Rain runs down a robot's hood onto the joint between an upright steel wall and the plastic cover screwed to it. This seal keeps the water from running down behind the cover.

- Wall: 460 mm wide, flat from 3 mm below its top edge downward.
- Cover: a flat flange, 3.3 mm thick and wider than the wall, free for a seal down to 40 mm below the wall's top edge.
- Three M5 screws, 18 mm below that edge, at the centre line and 170 mm to each side.
- A steel spacer, 10 mm across and 4 mm long, surrounds each screw and sets the gap.
- The flange must stay flat between the screws.
- Outdoors, in sun and frost; the cover comes off for service and the seal is used again.
- 240 a year.

The spacers fix the gap at 4 mm, so the seal has to be thicker and push back gently. Solid rubber squeezed that far would bow a 3.3 mm plastic flange held only every 170 mm. Soft closed-cell EPDM foam, 6 mm thick, is compressed by a third, follows small waves in the flange, soaks up no water and stands sun and frost.

The strip runs the wall's full 460 mm, since water would enter at any shorter end. It is 10 mm high and centred on the screws, with a round eye 22 mm across at each, so it lies between 7 and 29 mm below the wall's edge, on flat metal throughout. The eyes keep 6 mm of foam round each spacer, enough to seal there. The spacers also locate the strip. Holes of the same size wouldn't grip them, and they could drop out when the cover comes off, so the holes are cut to 9.6 mm. Corners are rounded to 3 mm, also where the eyes meet the strip, so that the foam doesn't tear there. A steel-rule die cuts outline and holes together.

A plain strip 24 mm high wouldn't leave the flange flat. Squeezed by a third, such foam pushes back with about 0.035 N/mm², or 0.84 N on each millimetre of a 24 mm strip. The cover's body stiffens the flange only from 40 mm below the wall's edge, 22 mm under the screws. Between the screws the flange (ASA, 2200 N/mm²) would therefore bend out by about 0.84 × 22³ / (3 × 2200 × 3.3³ / 12) = 0.45 mm on their line, and 0.8 mm at the strip's upper edge, out of 2 mm of squeeze. The 10 mm strip pushes with only 0.35 N on each millimetre. That cuts the bend to 0.19 mm on the screws' line and 0.25 mm at the strip's upper edge, which the foam follows easily.

The part in build123d (millimetres):

```python
"""Cover gasket. Keeps rain from running down behind an end cover.

X is measured from the wall's centre line and Y from the ground: the wall's top edge lies at Y = 396. Z is the foam's free thickness.
"""

import math
from build123d import *

COVER_SCREWS = [(x, 378) for x in (-170, 0, 170)]
FOAM = 6
FOAM_BAND, FOAM_EYE = 10, 6  # height of the strip, and width of the foam round its spacers; it is narrow, so that the flange stays flat
FOAM_GRIP = 0.4  # the holes are so much smaller than the spacers, and keep them while the cover is off
FRAME_Y = 230
SPACER_D = 10


def outline(corners, plane=Plane.XY):
    """The face within corners (u, v) or (u, v, radius)."""
    points, runs = [Vector(*c[:2]) for c in corners], []
    for k, (point, corner) in enumerate(zip(points, corners)):
        a, b = (points[k - 1] - point).normalized(), (points[(k + 1) % len(points)] - point).normalized()
        r, half = corner[2] if len(corner) > 2 else 0, math.radians(a.get_angle(b) / 2)
        runs.append([point + a * r / math.tan(half), point + (a + b).normalized() * (r / math.sin(half) - r), point + b * r / math.tan(half)] if r else [point])
    edges = []
    for before, run in zip(runs[-1:] + runs, runs):
        if (run[0] - before[-1]).length > 1e-6:
            edges.append(Edge.make_line(before[-1], run[0]))
        if len(run) > 1:
            edges.append(Edge.make_three_point_arc(*run))
    return plane * Face(Wire(edges))


def oblong(u0, v0, u1, v1, r=0):
    return [(u1, v0, r), (u1, v1, r), (u0, v1, r), (u0, v0, r)]


def rod(d, z0, z1, at=((0, 0),), plane=Plane.XY, mode=Mode.ADD):
    """Round bosses from z0 to z1 on a plane."""
    with Locations(*[plane * Pos(u, v, (z0 + z1) / 2) for u, v in at]):
        Cylinder(d / 2, abs(z1 - z0), mode=mode)


def bore(d, z0, z1, at=((0, 0),), plane=Plane.XY):
    rod(d, z0, z1, at, plane, Mode.SUBTRACT)


def pad(corners, z0, z1, plane=Plane.XY, mode=Mode.ADD):
    """Extrudes an outline from z0 to z1 on a plane."""
    extrude(outline(corners, plane.offset(z0)), z1 - z0, dir=plane.z_dir, mode=mode)


with BuildPart() as gasket:
    pad(oblong(-FRAME_Y, COVER_SCREWS[0][1] - FOAM_BAND / 2, FRAME_Y, COVER_SCREWS[0][1] + FOAM_BAND / 2), 0, FOAM)
    rod(SPACER_D + 2 * FOAM_EYE, 0, FOAM, COVER_SCREWS)
    fillet(gasket.edges().filter_by(Axis.Z), 3)  # the strip's corners, and those between strip and eyes
    bore(SPACER_D - FOAM_GRIP, 0, FOAM, COVER_SCREWS)

result = gasket.part
```
